Under a lifting arm of box section, a threaded rod with a polyurethane buffer ends the upward travel, and this part ties that rod to the arm. The rod's fork has a slot 16 mm wide and 24 mm deep from its 16 mm pin, and the pin lies 30 mm below the arm's flat underside. Outside, the fork is 32 mm square, and it ends 22 mm beyond the pin's centre with sharp corners. At the upper stop the rod pulls with an estimated 13 kN, leaning 36 degrees from square to the underside along the arm. With the arm at its lowest, the rod leans about 62 degrees the other way. We make 100 machines a year, with one of these in each.

The slanting pull is what shapes it. Its sideways part, 13 kN x sin 36° = 7.6 kN, acts 30 mm from the arm and bends the root with 0.23 kN m. The lug therefore widens to 48 mm where it meets the arm: 40 MPa in bending and 15 from the straight pull.

It is laser-cut from 15 mm S355, which leaves 0.5 mm on each side in the fork's slot and welds directly to the arm. Round the pin there is about 13.5 mm of steel on each side, so the 13 kN gives little more than 30 MPa there. The foot is rounded and ends 21 mm beyond the pin's centre, short of the slot's bottom as the fork swings. The 16 mm hole is reamed after cutting, because a laser edge would wear the pin.

The weld needs more room than a square-ended fork leaves. The fork's corners swing 27.2 mm from the pin's centre and pass only 2.8 mm below the arm, just as the rod reaches the upper stop. A fillet with 5 mm legs along the lug's faces would be struck by about 2 mm. The fork's designer is therefore asked to bevel the corners at its end by 8 mm at 45 degrees, parallel to the pin, and the lug relies on that. It leaves 6.6 mm, so the fork clears the weld by 1.6 mm. The fork is no weaker for it: 13 mm of steel stays between each bevel and the pin's hole, against 8 mm at the fork's sides.

CAD program (build123d, mm):

```python
"""Stop lug."""

from build123d import *

Z = Vector(0, 0, 1)
ARM = (200, 100, 6)  # width, depth, wall
STOP_EYE = (-195, -80)
CLEVIS_PIN = 16
LUG_T = 15


def outline(*corners, on=Plane.XY):
    """A sketch through corners (x, y), or (x, y, radius) where one is rounded."""
    with BuildSketch() as sketch:
        with BuildLine():
            Polyline([c[:2] for c in corners], close=True)
        make_face()
        for x, y, radius in (c for c in corners if len(c) == 3):
            fillet(sketch.vertices().sort_by_distance((x, y, 0))[0], radius)
    return on * sketch.sketch


def plate(sketch, thickness, way=Z, mode=Mode.ADD):
    extrude(sketch, thickness, dir=way, mode=mode)


def holes(d, points, way=Z, depth=None):
    """Holes from points on a face that looks along way; right through if no depth is given."""
    with Locations(*[Plane(Vector(p) - way * ((depth or 0) / 2), z_dir=way) for p in points]):
        Cylinder(d / 2, depth or 4000, mode=Mode.SUBTRACT)


def flat(sketch, thickness, *drillings):
    """A plate with through holes, given as (diameter, points)."""
    with BuildPart() as piece:
        plate(sketch, thickness)
        for d, points in drillings:
            holes(d, points)
    return piece.part


MIDDLE = [(0, 0)]

top = -STOP_EYE[1] - ARM[1] / 2

result = flat(outline((-20, -21, 19), (20, -21, 19), (24, top), (-24, top)), LUG_T, (CLEVIS_PIN, MIDDLE))
```
